Job: turn a rotor's rotation into the 12.7 mm stroke of a dosing piston. All heights are from the top face of the coupling that carries the screw.

- Below the face, the coupling has a 4.5 mm relief to 2.2 mm, then an M4 thread to 7.2 mm. The piston's crowned end bears on the screw itself, 7.4 mm down.
- Above it, with the piston fully out, a drive nut covers 13.7 to 25.7 mm and a second nut 35.7 to 43.7 mm. Both are 1/4-20 Acme acetal nuts and run dry.
- The coupling moves 13 mm toward the nuts and 0.3 mm the other way.
- The rotor's bore is 7 mm and leaves 47.7 mm above the coupling when it is fully in.
- Thrust 190 N and torque 101 N mm at stall. The joint to the coupling must not turn.
- Humid laboratory air; 2,400 a year.

Both nuts need full thread over the whole travel, from 0.7 mm to 44.0 mm above the coupling. The threaded part is 45.5 mm long, which covers this with a chamfered tip and still clears the end of the rotor's bore by 2.2 mm.

The lower end is an M4 shank, 7.4 mm long. The Acme part's shoulder seats on the coupling, and the shank's end stands 0.2 mm out of its thread, so the piston pushes on the screw and not on the coupling. At stall the shank's core sees about 25 MPa from the thrust and 17 MPa of shear from the torque. Together that is like 38 MPa of plain tension, against a yield point of at least 190 MPa.

A slot 1.5 mm wide and 1.2 mm deep in the tip takes a screwdriver for fitting.

Stainless 303 turns cleanly and stands the damp. The Acme thread gets a PTFE coat for dry running. The shank stays bare, because thread-locker wouldn't hold on the coat.

The part in OpenSCAD (millimetres):

```openscad
// Lead screw.

$fn = 96;

M4 = 4;
SCREW_D = 6.35;
SCREW_L = 45.5;
SHANK_L = 7.4;
DRIVER_SLOT = [1.5, 1.2];  // in the screw's tip
eps = 0.01;

// A section in (radius, z), to be revolved about Z.
module screw_profile() {
    r = SCREW_D / 2;
    shank = M4 / 2;
    polygon([
        [0, -SHANK_L],
        [shank - 0.5, -SHANK_L],
        [shank, 0.5 - SHANK_L],
        [shank, 0],
        [r, 0],
        [r, SCREW_L - 0.9],
        [r - 0.9, SCREW_L],
        [0, SCREW_L]
    ]);
}

module screw() {
    difference() {
        rotate_extrude() screw_profile();
        translate([-SCREW_D / 2 - eps, -DRIVER_SLOT[0] / 2, SCREW_L - DRIVER_SLOT[1]])
            cube([SCREW_D + 2 * eps, DRIVER_SLOT[0], DRIVER_SLOT[1] + eps]);
    }
}

screw();
```
